- Stands alone on a factory floor and holds one optical unit of a safety light grid: the sender or its mirror.
- Heights are from the floor.
- The unit's flat brackets are screwed to one face with M6 at 300 and 1,450, on the centre line. Its beams lie between 300 and 1,200.
- Underneath: an anchored base plate, 180 square, with its top at 10. The post is welded to it.
- No fence panel braces it.
- Load: a person pushes with 300 N at 1,500.
- It must be easy to see, and closed at the top against dust.
- 24 a year.

A push can come from any side, so a square tube suits better than an open profile. The 300 N act 1,490 above the weld, which is 447 Nm. A 60 x 60 x 3 tube has 11.7 cm³ with its rounded corners, so the stress is 38 MPa. The top moves 300 x 1,490³/(3 x 206,000 x 351,000) = 4.6 mm and springs back, so the beams stay aimed afterwards.

The tube is S235, sawn to 1,490. That puts its top 50 above the upper screw and leaves the end open for a standard plug.

A 3 mm wall holds only three turns of an M6 thread, too few for a bracket that gets knocked. Two holes therefore take blind rivet nuts. They are countersunk, so the nuts lie flush and the brackets sit flat on the face. Yellow paint makes the post visible.

CAD program (build123d, mm):

```python
"""Grid post."""

from collections import namedtuple
from functools import cache
from build123d import *

Section = namedtuple("Section", "w h wall")  # a hollow section; its corner radius is twice the wall
RivetNut = namedtuple("RivetNut", "hole length wall")
RIVET_NUTS = {5: RivetNut(7, 13, 4), 6: RivetNut(9, 15, 3), 10: RivetNut(13, 21, 3)}
RIVET_NUT_HEAD = 1.5
POST = Section(60, 60, 3)
BASE_T = 10
FENCE_SCREW_ZS = (300, 1450, 2240)
GRID_POST_H = 1500
Y = Vector(0, 1, 0)
STANDING = (Align.CENTER, Align.CENTER, Align.MIN)
ALONG = {"x": Plane.YZ, "y": Plane.XZ, "z": Plane.XY}
CUT = Mode.SUBTRACT


def rods(points, along, d, length, mode=Mode.ADD):
    """Cylinders that start at the points and run along a direction."""
    with Locations(*[Plane(Vector(p), z_dir=along) for p in points]):
        Cylinder(d / 2, length, align=STANDING, mode=mode)


def holes(points, along, d, depth):
    rods(points, along, d, depth, CUT)


def nut_holes(points, along, d):
    """Countersunk holes for blind rivet nuts."""
    hole, _, wall = RIVET_NUTS[d]
    with Locations(*[Plane(Vector(p), z_dir=along) for p in points]):
        Cone(hole / 2 + RIVET_NUT_HEAD, hole / 2, RIVET_NUT_HEAD, align=STANDING, mode=CUT)
    holes(points, along, hole, wall)


def hollow(section, axis, at=0):
    """Sketch of a hollow section across an axis; h is upright where the axis is level."""
    with BuildSketch(ALONG[axis].offset(at)) as sketch:
        RectangleRounded(section.w, section.h, 2 * section.wall)
        RectangleRounded(section.w - 2 * section.wall, section.h - 2 * section.wall, section.wall, mode=CUT)
    return sketch.sketch


@cache
def make_grid_post():
    """Stands free, and carries the light grid's sender or its mirror on the +y face; the origin is at the tube's foot, 10 above the floor."""
    with BuildPart() as post:
        extrude(hollow(POST, "z"), GRID_POST_H - BASE_T)
        nut_holes([(0, POST.h / 2, z - BASE_T) for z in FENCE_SCREW_ZS[:2]], -Y, 6)
    return post.part


result = make_grid_post()
```
